This rail closes the top of an etcher's base frame at the side and carries the edge of the deck. Take the middle of its length and its top face as datum.

Its ends butt against corner posts of 28.6 mm square tube, whose inner faces are 592.9 mm apart. Two cross bearers of the same tube butt on its inner face at the same level, 155.7 mm behind the middle and 125.7 mm in front of it. The deck, 3 mm sheet, lies on top. Its M5 screws stand on the rail's centre line at 80 and 250 mm either side of the middle, in 11 mm holes under wide washers. A side cover lies on the outer face, with one M5 screw at the middle, at half height, in a 5.5 mm hole.

About 100 kg stands above the deck. Allow half of it, 500 N, at mid-span. The welded frame may be 3 mm off size, and alkaline wash water can get here. 24 a year, the same piece left and right.

S235 square tube of 28.6 mm, sawn to 592.9 mm, matches the posts and bearers, so all tops lie level under the deck. It is welded in and powder coated.

With 500 N at mid-span the moment is 500 x 593 / 4 = 74 N m. The 3.2 mm wall gives a section modulus of about 2,300 mm³, hence 32 MPa, far below the 235 MPa at which the steel yields.

Once welded, the tube is shut at both ends and no nut can be held inside. Five 7 mm holes therefore take blind rivet nuts M5: four on top for the deck, drilled in the loose rail, and one in the outer face for the cover, drilled after welding. A 10 mm countersink sinks each nut's head, so that deck and cover lie flat.

The four top holes are plain and round, because the deck's 11 mm holes already let it float 3 mm each way. They lie symmetrically about the middle, so one rail serves either side.

The cover does not float: its 5.5 mm hole gives the screw only 0.25 mm each way, so in a frame 3 mm off size an outer hole drilled in the loose rail could miss it by 2.75 mm. That hole is therefore left out of the loose rail, marked through the cover once the frame is welded, and then drilled to 7 mm and countersunk before the coat.

The model, in OpenSCAD:

```openscad
// Upper side rail.

$fn = 96;

// countersunk M5 rivet nuts: hole, head
RIVET_NUT_HOLE = 7;
RIVET_NUT_HEAD = 10;
DEPTH = 650;
TUBE = 28.575;
TUBE_WALL = 3.2;
TUBE_R = 4;
SIDE_L = DEPTH - 2 * TUBE;
DECK_SCREW_Y = [-250, -80, 80, 250];
eps = 0.01;

// In a frame tube's wall; z points out of it.
module rivet_nut_hole() {
    sink = (RIVET_NUT_HEAD - RIVET_NUT_HOLE) / 2;
    translate([0, 0, -TUBE_WALL - eps])
        cylinder(d = RIVET_NUT_HOLE, h = TUBE_WALL + 2 * eps);
    translate([0, 0, -sink])
        cylinder(r1 = RIVET_NUT_HOLE / 2, r2 = RIVET_NUT_HEAD / 2 + eps, h = sink + eps);
}

module rounded_square(size, r) {
    offset(r = r)
        square(size - 2 * r, center = true);
}

// A hollow section whose middle lies on the origin.
module box_tube(length) {
    rotate([90, 0, 90])
        linear_extrude(height = length, center = true)
            difference() {
                rounded_square(TUBE, TUBE_R);
                rounded_square(TUBE - 2 * TUBE_WALL, TUBE_R - TUBE_WALL);
            }
}

// The side cover's hole, in the middle of the outer face, is marked through the cover and drilled after welding.
top = DECK_SCREW_Y;

difference() {
    box_tube(SIDE_L);
    for (x = top)
        translate([x, 0, TUBE / 2])
            rivet_nut_hole();
}
```
